A sprung foot rides up and down with two steel rods, 3 across, and steers a syringe needle. This bar guides the rods at their lower end, steadies the needle near its root and stops the foot at the top of its stroke.

Zero is the needle's axis and the plane where the foot's top stops. The rods are at x ±18, 26.5 behind the needle. The bar sits on a slide's rear face, 23 behind the needle, with M3 threads at x ±10, 7 up. The slide's lower edge is 0.5 up. At its stop the foot has a pocket round the needle, 8.6 wide and 3.5 deep. Behind the needle it is V-shaped, opening to ±11.5 from 20 back.

The needle is 0.72 across and must come out forward. An elastic cord pulls up to 10 N on an M3 screw in the left end, 7 up. No grease, solvent drips, 400 a year.

The rods must slide dry and solvents may drip, so I mill the bar from acetal. The body is 48 x 7 x 14; the 14 mm height gives the rods a long guide. The left hole is 3.1 and guides. The right one is 3.3, because acetal swells and grows, and two close holes 36 apart would bind.

A tongue 2.5 thick runs forward under the slide's edge to the needle. It is 7.6 wide there, so it enters the foot's 8.6 mm pocket, and widens to 20 at its root inside the V. A slit of 1.2 ends at the needle's axis. It leaves 0.24 a side and lets the needle out forward.

The body's underside is the foot's stop. The tongue reaches 3.3 below it and the foot's pocket is 3.5 deep, so a gap of 0.2 is left and the body alone stops the foot. With a tongue that reached 3.5 down there would be no gap, and one that is a little low would land first and bend. The screws are countersunk from behind. The cord's screw hole is in the left end, in line with the rod.

The model, in build123d:

```python
"""Lower bar. Guides the rods; its tongue is the upper needle guide, slit so that the syringe comes out forward.

The needle's axis is at x 0, y -55, and the foot's top stops at z 52; forward is -y."""

from build123d import *

CLEAR = {2: 2.4, 2.5: 2.9, 3: 3.4, 4: 4.5, 5: 5.5}
FLAT_HEAD = {3: (6.72, 1.86, 2), 4: (8.96, 2.48, 2.5), 5: (11.2, 3.1, 3)}  # ISO 10642
LEAD_IN = 0.3
NEEDLE_Y = -55
ROD_X = 18
ROD_Y = -28.5
BAR_X, BAR_Y, BAR_SCREW_X = (-26.5, 21.5), (-32, -25), 10
LOWER_BAR_Z = (52, 66)
LOWER_BAR_SCREW_Z = sum(LOWER_BAR_Z) / 2
TONGUE_W, TONGUE_Z, TONGUE_SLIT = 7.6, (48.7, 51.2), 1.2  # the upper needle guide; the foot closes round it, and its pocket's floor stays 0.2 below
WAY = {"+X": (1, 0, 0), "-X": (-1, 0, 0), "+Y": (0, 1, 0), "-Y": (0, -1, 0), "+Z": (0, 0, 1), "-Z": (0, 0, -1)}
HANGING = (Align.CENTER, Align.CENTER, Align.MAX)


def facing(way, point, x_dir=None):
    """A place on a face that looks that way."""
    return Location(Plane(point, x_dir=WAY[x_dir] if x_dir else None, z_dir=WAY[way]))


def on(way, *points):
    return Locations(*[facing(way, p) for p in points])


def both(half):
    return (-half, half)


def block(x, y, z, mode=Mode.ADD):
    with Locations((sum(x) / 2, sum(y) / 2, sum(z) / 2)):
        Box(abs(x[1] - x[0]), abs(y[1] - y[0]), abs(z[1] - z[0]), mode=mode)


def bore(d, depth, lead=0):
    Cylinder(d / 2, depth, align=HANGING, mode=Mode.SUBTRACT)
    if lead:
        Cone(d / 2, d / 2 + lead, lead, align=HANGING, mode=Mode.SUBTRACT)


def countersink(d, depth):
    bore(CLEAR[d], depth, lead=(FLAT_HEAD[d][0] - CLEAR[d]) / 2)


def mirrored(half):
    """An anticlockwise outline from its right half."""
    return half + [(-x, y) for x, y in half[::-1] if x]


def outline(points, mode=Mode.ADD):
    Polygon(*points, align=None, mode=mode)


ROD_GUIDES = (3.1, 3.3)


def rod_guides(low, high):
    for x, d in zip(both(ROD_X), ROD_GUIDES):
        with on("-Z", (x, ROD_Y, low)):
            bore(d, high - low, LEAD_IN)


(low, high), half, root = LOWER_BAR_Z, TONGUE_W / 2, BAR_SCREW_X
with BuildPart() as bar:
    block(BAR_X, BAR_Y, LOWER_BAR_Z)
    block(both(root), BAR_Y, (TONGUE_Z[0], low))
    with BuildSketch(Plane.XY.offset(TONGUE_Z[0])) as tongue:
        outline(mirrored([(half, NEEDLE_Y - 3), (half, NEEDLE_Y + 11), (root, BAR_Y[0] - 2), (root, BAR_Y[0])]))
        fillet(tongue.vertices().filter_by(lambda v: abs(v.Y - NEEDLE_Y - 11) < 0.01), 6)
        with Locations((0, NEEDLE_Y - 3)):
            SlotCenterToCenter(6, TONGUE_SLIT, rotation=90, mode=Mode.SUBTRACT)
    extrude(amount=TONGUE_Z[1] - TONGUE_Z[0])
    rod_guides(low, high)
    with on("+Y", *[(x, BAR_Y[1], LOWER_BAR_SCREW_Z) for x in both(BAR_SCREW_X)]):
        countersink(3, BAR_Y[1] - BAR_Y[0])
    with on("-X", (BAR_X[0], ROD_Y, LOWER_BAR_SCREW_Z)):
        bore(3, -BAR_X[0] - ROD_X)

result = bar.part
```
